On rough stone, tread plate and sawn wood, this part is the seal and the only spring of a flat vacuum cup. Heights run from the underside of the firm rubber base that carries it, positive towards the work.

Requirements:
- The base is a ring of 53.5 mm bore and 67.5 mm outside. A channel runs round it on a 60.5 mm circle, 4.5 mm wide and 2 mm deep, with a circular arc as its section. The part is joined to the base for life.
- Any mould used on the base needs a ledge to close on at both sides.
- At -90 kPa, outside air presses the part on the work with about 260 N. At least 1 mm of give must then remain for high spots.
- It springs back when vented, and air must not pass through it.
- Height at most 9 mm.
- It meets water, dust and sunlight, but no oil.
- 2,000 are needed each year.

Solid rubber would give only about 0.3 mm under 260 N, so the crown is closed-cell EPDM sponge of about 30 Shore A. The closed cells and a moulded skin keep air from passing through. It is blown and cured directly on the base, and its root fills the channel, so the joint is keyed as well as bonded.

The section is half an ellipse, 5.8 mm high. Its narrow crest yields to texture under a light press, and its wide foot resists leaning inward. The mean width is 5.2 mm, so the pressure is 260 / (190 × 5.2) = 0.26 MPa. At a modulus near 1.1 MPa that squeezes it by 24%, or 1.4 mm; with the rounded crest and the root I expect 1.6 mm. Of a 3 mm stroke, 1.4 mm is left for high spots.

At 6.6 mm wide, the crown stands 0.2 mm back from each edge of the base. The mould shuts on those ledges, so the flash stays away from the crest.

The part in build123d (millimetres):

```python
"""Ring crown. The ring's seal and spring, skinned closed-cell EPDM sponge, which sinks into the work's texture.

z = 0 is the underside of the base, but Z points away from the work, against the brief's heights: the crest is at z = -5.8, the top of the root at z = 2.
"""

from build123d import *

outer_d = 67.5
ring_width = 7
crown_height = 5.8  # half an ellipse in section
shut_off = 0.2  # ledge of the base at each side of the crown, on which the crown's mould closes
root_width = 4.5  # channel in the base that keys the sponge
root_depth = 2
ring_d = outer_d
crest_d = ring_d - ring_width


def root_section():
    """Section of the crown's root, and of the channel that it fills."""
    with BuildSketch(Plane.XZ) as section:
        with BuildLine():
            arc = ThreePointArc(((crest_d - root_width) / 2, 0), (crest_d / 2, root_depth), ((crest_d + root_width) / 2, 0))
            Line(arc @ 1, arc @ 0)
        make_face()
    return section.sketch


with BuildPart() as crown:
    # Rounded band that meets the work
    with BuildSketch(Plane.XZ):
        with Locations((crest_d / 2, 0)):
            Ellipse(ring_width / 2 - shut_off, crown_height)
            Rectangle(2 * ring_width, 2 * crown_height, align=(Align.CENTER, Align.MIN), mode=Mode.SUBTRACT)
    revolve(axis=Axis.Z)

    # Root, which fills the channel of the base
    revolve(root_section(), axis=Axis.Z)

result = crown.part
```
